A spectrophotometer cell has a lower unit whose clear windows would let light in or out at their edges; this piece covers one side of that unit and forms its outer wall. From the cell's foot and upright axis, the face to cover is flat, 5 mm from the axis, 12.5 mm wide and 20 mm high, with a window edge along the outer 1.25 mm at each side. All of it is fused silica. The outer face must lie 6.25 mm from the axis, because the cell slides into pockets of 12.65 to 13 mm, where a leaf spring presses with 3 N. A black upper body stands on the top edge and can pass down a 50 N thumb push. Cells are autoclaved at 121 °C, and 4,000 of these pieces are used each year.

To cover both window edges, the plate takes the full 12.5 mm width. It is 20 mm high and 6.25 − 5 = 1.25 mm thick. Black quartz glass stops the light through its whole thickness, so there is no coating for the spring to rub off. It also expands like the unit behind it, which allows a fused joint that stands the autoclave.

The plate is a rectangle diced from wafer. It carries two of the cell's upright corners, bevelled 0.3 mm. The foot has 0.4 mm bevels on its outer edge and at both ends, to lead the cell into the pocket from any side. They leave 0.85 × 11.7 = 9.9 mm² at the foot, or 5 MPa under 50 N. The top edge has 0.1 mm, enough to guard the seam against chips.

The model, in FreeCAD:

```python
"""Side plate. Black plate that covers one side of the lower unit, with the edges of both windows.

It lies flat: foot on y = 0, top towards +y, inner face on z = 0, outer face up.
The cell's upright axis runs along y at x = 0, z = -5.
"""

import FreeCAD as App
import Part
from FreeCAD import Vector

WIDTH = 12.5  # standard cuvette, for a holder of 12.65 to 13
PATH = 10  # standard light path between the windows; also the width between the side plates
WALL = (WIDTH - PATH) / 2
BEAM_Z = 15  # standard beam height; the aperture is centred on it
SLOT_H = 10
SEAM_Z = BEAM_Z + SLOT_H / 2  # top of the lower unit
END_BEVEL = 0.4  # foot
CORNER_BEVEL = 0.3
SEAM_BEVEL = 0.1


def prism(points, direction):
    return Part.Face(Part.makePolygon(points + points[:1])).extrude(direction)


height = SEAM_Z
side = WIDTH / 2

# Front view, with the foot's corners bevelled
outline = prism(
    [
        Vector(-side + END_BEVEL, 0, 0),
        Vector(side - END_BEVEL, 0, 0),
        Vector(side, END_BEVEL, 0),
        Vector(side, height, 0),
        Vector(-side, height, 0),
        Vector(-side, END_BEVEL, 0),
    ],
    Vector(0, 0, WALL),
)

# Side view, with the bevels of the foot and the seam
profile = prism(
    [
        Vector(-side, 0, 0),
        Vector(-side, height, 0),
        Vector(-side, height, WALL - SEAM_BEVEL),
        Vector(-side, height - SEAM_BEVEL, WALL),
        Vector(-side, END_BEVEL, WALL),
        Vector(-side, 0, WALL - END_BEVEL),
    ],
    Vector(WIDTH, 0, 0),
)

# Cross-section, with the bevels of the long edges
section = prism(
    [
        Vector(-side, 0, 0),
        Vector(-side, 0, WALL - CORNER_BEVEL),
        Vector(-side + CORNER_BEVEL, 0, WALL),
        Vector(side - CORNER_BEVEL, 0, WALL),
        Vector(side, 0, WALL - CORNER_BEVEL),
        Vector(side, 0, 0),
    ],
    Vector(0, height, 0),
)

plate = profile.common(section).common(outline).removeSplitter()

result = plate
Part.show(result)
```
